A stator core is 13 mm of loose steel sheets between two 1 mm steel end plates. Four of these permanent fasteners hold it together while it is coated, wound and handled. In service, three engine bolts clamp the stack as well.

- Grip: 15 mm over both plates.
- Holes: 2.6 mm right through, with a 90° countersink 3.8 mm across on each outer face.
- Nothing may stand above either face, since a solder joint lies directly over one rivet and a potted joint over another.
- Must withstand the moulding of plastic round the core, and 180 °C in oil mist afterwards.
- 80,000 a year.

Flush on both sides and never undone: a solid rivet with two countersunk heads does this in the least room. It is cold headed from C10C wire, soft enough to upset in the pressed stack without cracking.

The shank is 2.5 mm, so it drops through the stack's 2.6 mm holes. Each head is 3.6 mm across in the 3.8 mm countersink. It has a 0.1 mm straight land and then a 45° flank down to the shank, 0.65 mm below the face. The narrower head leaves 0.1 mm all round at the surface, so slightly surplus metal can spread there before it stands proud. The shape drawn is the set rivet, 15 mm from face to face.

The model, in OpenSCAD:

```openscad
// Rivet.

$fn = 96;

SHEETS = 26;
SHEET_T = 0.5;
PLATE_T = 1;
STACK = SHEETS * SHEET_T;
FACE = STACK / 2 + PLATE_T;
RIVET_D = 2.5;
RIVET_HEAD = 3.6;
SINK_D = 3.8;

// [radius, depth] from the middle of a flush head down to the shank.
rivet_head = [
    [0, 0],
    [RIVET_HEAD / 2, 0],
    [RIVET_HEAD / 2, (SINK_D - RIVET_HEAD) / 2],
    [RIVET_D / 2, (SINK_D - RIVET_D) / 2]
];

grip = 2 * FACE;
profile = [
    for (p = rivet_head) [p[0], -p[1]],
    for (i = [len(rivet_head) - 1 : -1 : 0]) [rivet_head[i][0], rivet_head[i][1] - grip]
];

rotate_extrude()
    polygon(profile);
```
